- Holds the right-hand end of a roller over which glass slides at a table's edge.
- Datum: x = 0 at the axle's end face, y = 0 on the table's front face, z = 0 on the roller's axis.
- Axle: 32 mm in front of the face, with an M8 thread in its end. Roller diameter 50.
- Table: two M6 threads at x = 34, z = −24 and −71.
- The roller's height must be adjustable by 2 mm up and down, to stand just above the table.
- Glass passes 25 mm above the axis and must touch only the roller.
- Load: 7.9 kN of glass over seven rollers, two brackets each, so 0.56 kN down.
- Splinters and oil. 420 a year.

An angle does this job: one leg flat on the table, the other standing out to the axle. It is laser-cut from 4 mm S235 and folded once, with a 4 mm inside radius.

Adjustment is in the table leg. Its two upright slots are 6.6 mm wide with 4 mm of slide, so the roller moves 2 mm each way. The slots hold by friction: at about 9 kN and a friction of 0.15, each of the two M6 screws holds 1.35 kN. It needs 0.50: 0.28 down, as its half of the load, and 0.41 sideways, as the load hangs 34 mm beside the screws and these are 47 mm apart. Each screw has a 12 mm washer, 1.6 mm thick, under its head: a bare 10 mm head would press on the slot's edges with over 500 MPa, sink in and lose its grip. The washer bears on at least 52 mm² beside the slot, so the 9 kN presses with about 170 MPa, which S235 takes. An M6 × 20 screw then reaches 14 mm into the table.

The standing leg has a 9 mm hole for the M8 screw, 32 mm out. It is 108 mm high, so the 18 N m of overhang presses its lower end on the table's face and pulls at the upper screw, 64 mm higher, with only 0.28 kN. It ends 20 mm above the axis, 5 mm below the glass. Its outer corners are rounded, 19 mm above and 40 mm below, because people walk past them.

The part in CadQuery (millimetres):

```python
"""Right roller bracket. z = 0 on the roller's axis."""

import cadquery as cq

CLEAR = {2: 2.4, 3: 3.4, 4: 4.5, 5: 5.5, 6: 6.6, 8: 9, 10: 11, 12: 13.5, 20: 22}
FELT_Z = 900
ROLLER_OUT = 32
ROLLER_PROUD = 1
ROLLER_SLIDE = 4
ROLLER_D = 50
ROLLER_Z = FELT_Z + ROLLER_PROUD - ROLLER_D / 2
BRACKET_T, BRACKET_REACH, BRACKET_SCREW_Z = 4, 34, (805, 852)

ear, low = -ROLLER_OUT - 20, BRACKET_SCREW_Z[0] - 17 - ROLLER_Z
bend = 2 * BRACKET_T  # outside radius

p = (
    cq.Workplane("XY", origin=(0, 0, low))
    .moveTo(BRACKET_REACH + 12, 0)
    .lineTo(bend, 0)
    .tangentArcPoint((0, -bend), relative=False)
    .lineTo(0, ear)
    .lineTo(BRACKET_T, ear)
    .lineTo(BRACKET_T, -bend)
    .tangentArcPoint((bend, -BRACKET_T), relative=False)
    .lineTo(BRACKET_REACH + 12, -BRACKET_T)
    .close()
    .extrude(20 - low)
)
p = p.edges("|X and <Y and >Z").fillet(19)
p = p.edges("|X and <Y and <Z").fillet(40)

slots = (
    cq.Workplane("XZ")
    .pushPoints([(BRACKET_REACH, z - ROLLER_Z) for z in BRACKET_SCREW_Z])
    .slot2D(ROLLER_SLIDE + CLEAR[6], CLEAR[6], 90)
    .extrude(BRACKET_T)
)
p = p.cut(slots)  # a 12 mm washer under each screw's head
p = p.cut(cq.Workplane("YZ").center(-ROLLER_OUT, 0).circle(CLEAR[8] / 2).extrude(BRACKET_T))

result = p
```
